Four quadcopter arms, each 4 mm thick and about 15 mm wide, meet in the middle of the body at 51.2° to its long axis. Your piece lies on top of them and spreads the clamping force over their roots.

From the centre, with x along the body, M3 screws pass through at (±5.1, ±6.5) and (±18.1, ±23.5). Those for the electronics pass at (±15.25, ±15.25). The screws are 10 mm long under the head. They come up through a 2 mm floor and the arms, then your piece, and thread into a 2 mm metal plate on top. That plate has only 3.6 mm of metal round the centre of each outer screw.

Each screw is tightened to 1 kN. A knock on an arm's tip pushes up with about 610 N at its outer screw. Posts at (-29, ±15) and (29.5, ±15), 6 mm across, must stay clear. Three thousand a year, used outdoors.

Screw length fixes the thickness: 10 − 2 − 4 − 2 leaves 2 mm, and the screw tips then end flush with the metal plate. I use 2 mm carbon and epoxy sheet, routed to outline. Phenolic laminate is good for a fit sample only.

The outline is an X with four rounded lobes, 47.6 mm along the body and 57.6 mm across. At each outer screw, where an arm pushes up hardest, the lobe leaves at least 3.7 mm beyond the hole's edge. It therefore bears on more of the arm than the narrow metal boss above could. The sides between the lobes are scooped out to save weight.

All twelve holes are plain and 3.2 mm across, since the threads are in the plate above. The thinnest edge, beside the electronics holes, is 2.3 mm. The upper outline has a 0.3 mm chamfer.

The part in CadQuery (millimetres):

```python
"""Clamp plate."""

import cadquery as cq

PLATE_T = 2
PLATE_CHAMFER = 0.3  # on the upper outline
SCREW_HOLE = 3.2  # ISO 273, fine series
INNER_SCREW = (5.1, 6.5)
OUTER_SCREW = (18.1, 23.5)
STACK = 30.5  # flight controller pattern, 30.5 x 30.5 M3
STACK_SCREW = (STACK / 2, STACK / 2)
ROOT_HOLES = [INNER_SCREW, STACK_SCREW, OUTER_SCREW]  # all three run through the whole sandwich
CLAMP_QUARTER = [(11.5, 0, 14), (15.5, 9.5, 20), (23.8, 19.5, 8), (23.8, 28.8, 5.2), (13.7, 28.8, 5.2), (5.5, 17.5, 8)]
SIDES = (-1, 1)


def flipped(corners):
    """The same corners on the other side of the long axis, in the opposite order."""
    return [(x, -y, *rest) for x, y, *rest in reversed(corners)]


def whole(half):
    return half + flipped([corner for corner in half if corner[1]])


def pairs(*points):
    return [(x, side * y) for x, y in points for side in SIDES]


def fours(*points):
    return [(end * x, y) for x, y in pairs(*points) for end in SIDES]


def prism(corners, height):
    """An extruded polygon whose corners each have their own radius."""
    body = cq.Workplane("XY").polyline([corner[:2] for corner in corners]).close().extrude(height)
    for x, y, radius in corners:
        if radius:
            corner = cq.selectors.NearestToPointSelector((x, y, height / 2))
            body = body.edges("|Z").edges(corner).fillet(radius)
    return body


half = CLAMP_QUARTER + [(-x, y, radius) for x, y, radius in reversed(CLAMP_QUARTER)]
plate = (
    prism(whole(half), PLATE_T)
    .faces(">Z")
    .edges()
    .chamfer(PLATE_CHAMFER)
    .faces(">Z")
    .workplane(origin=(0, 0, 0))
    .pushPoints(fours(*ROOT_HOLES))
    .hole(SCREW_HOLE)
)

result = plate
```
